This piece bars one bank of drawers in a tool cabinet by falling 12 mm, and 4,000 are needed a year. It slides in a guide with 43.6 mm of inside width and 18.8 mm of depth from the back panel; a link is screwed to its front face with two M4 screws, 16 mm apart, at 706 mm above the body's underside when lifted, and there is no access behind it. Drawer floors lie at 72, 214, 285, 356, 427, 498 and 602 mm; from each, a catch 14 mm wide reaches through, 2 mm below the floor to 13 mm above it, with a neck 4.5 mm high and then a barb of 2 mm sheet whose front is 14.2 mm from the back. Lifted, the bar must let all catches pass, and fallen, it must hold any one against 250 N.

I split the 12 mm fall evenly about the barb's tip. Lifted, each window's upper edge is 19 mm above the drawer's floor, 6 mm clear of the barb. Fallen, it is at 7 mm, so it overlaps the barb by 6 mm and still clears the neck by 2.5 mm. The barb bears on 2 x 6 mm, which is 21 MPa at 250 N.

The bar is a channel in 2 mm S235, 41.6 mm wide with 17.6 mm legs, which keep it straight and guide it with 0.6 mm of play at front and back. The windows are 24 x 26 mm. For the lowest drawer the bar's foot, at 91 mm, does the work of a window edge.

Two 5.4 mm holes take clinch nuts, since nobody can hold a nut behind the bar. It is turret punched, folded and zinc plated.

The model, in CadQuery:

```python
"""Lock bar."""

import cadquery as cq

T = 1.2  # body
THICK = 2  # caster rails, handle stiffeners, catches and lock bars
PLAY = 0.6  # between cut, folded and coated pieces
DEPTH = 460
BACK = DEPTH / 2 - 2 * T
PITCH, GAP = 71, 7
TOP_ROW, TOP_FRONT, DEEP_ROW = 702, 103, 204
SHALLOW_ROWS = [DEEP_ROW + k * PITCH for k in range(5, 0, -1)]
SIZES = {  # bank, height over the pull, rows
    "Top": ("Top", TOP_FRONT, [TOP_ROW]),
    "Wide": ("Wide", PITCH - GAP, SHALLOW_ROWS),
    "Wide deep": ("Wide", 2 * PITCH - GAP, [DEEP_ROW]),
    "Narrow": ("Narrow", PITCH - GAP, SHALLOW_ROWS),
    "Narrow deep": ("Narrow", 2 * PITCH - GAP, [DEEP_ROW]),
}
PAN_RISE = 3
FLOOR_Z = sorted({row + PAN_RISE - height for _, height, rows in SIZES.values() for row in rows})
THROW = 12
BARB_H = 13
WINDOW_W, WINDOW_H, WINDOW_TOP = 24, 26, BARB_H + THROW / 2
GUIDE_W = 46
GUIDE_H = 20
SIDE_PLAY = 1
BAR_W, BAR_Y = GUIDE_W - 2 * (T + SIDE_PLAY), BACK - GUIDE_H + T + PLAY
BAR_FOOT = FLOOR_Z[0] + WINDOW_TOP
BAR_TOP = 714
BAR_SCREW_Z, BAR_SCREW_PITCH, CLINCH_D = 706, 16, 5.4


def channel(width, legs, start, end, t=T):
    """Folded channel whose back lies on the first axis, running from start to end along Z."""
    outside = (
        cq.Workplane("XY", origin=(0, 0, start))
        .box(width, legs, end - start, centered=(True, False, False))
        .faces("<Y").edges("|Z").fillet(2 * t)
    )
    inside = (
        cq.Workplane("XY", origin=(0, t, start))
        .box(width - 2 * t, legs, end - start, centered=(True, False, False))
        .faces("<Y").edges("|Z").fillet(t)
    )
    return outside.cut(inside)


def windowed(section, t):
    """The lowest catch passes under its foot."""
    windows = (
        cq.Workplane("XZ")
        .pushPoints([(0, floor + WINDOW_TOP - WINDOW_H / 2) for floor in FLOOR_Z[1:]])
        .rect(WINDOW_W, WINDOW_H)
        .extrude(GUIDE_H, both=True)
    )
    return section.cut(windows)


def paired_holes(places, pitch, d):
    return (
        cq.Workplane("XZ")
        .pushPoints([(x + side * pitch / 2, z) for x, z in places for side in (-1, 1)])
        .circle(d / 2)
        .extrude(DEPTH, both=True)
    )


bar = windowed(channel(BAR_W, BACK - PLAY - BAR_Y, BAR_FOOT, BAR_TOP, THICK), THICK)
bar = bar.cut(paired_holes([(0, BAR_SCREW_Z)], BAR_SCREW_PITCH, CLINCH_D))

result = bar
```
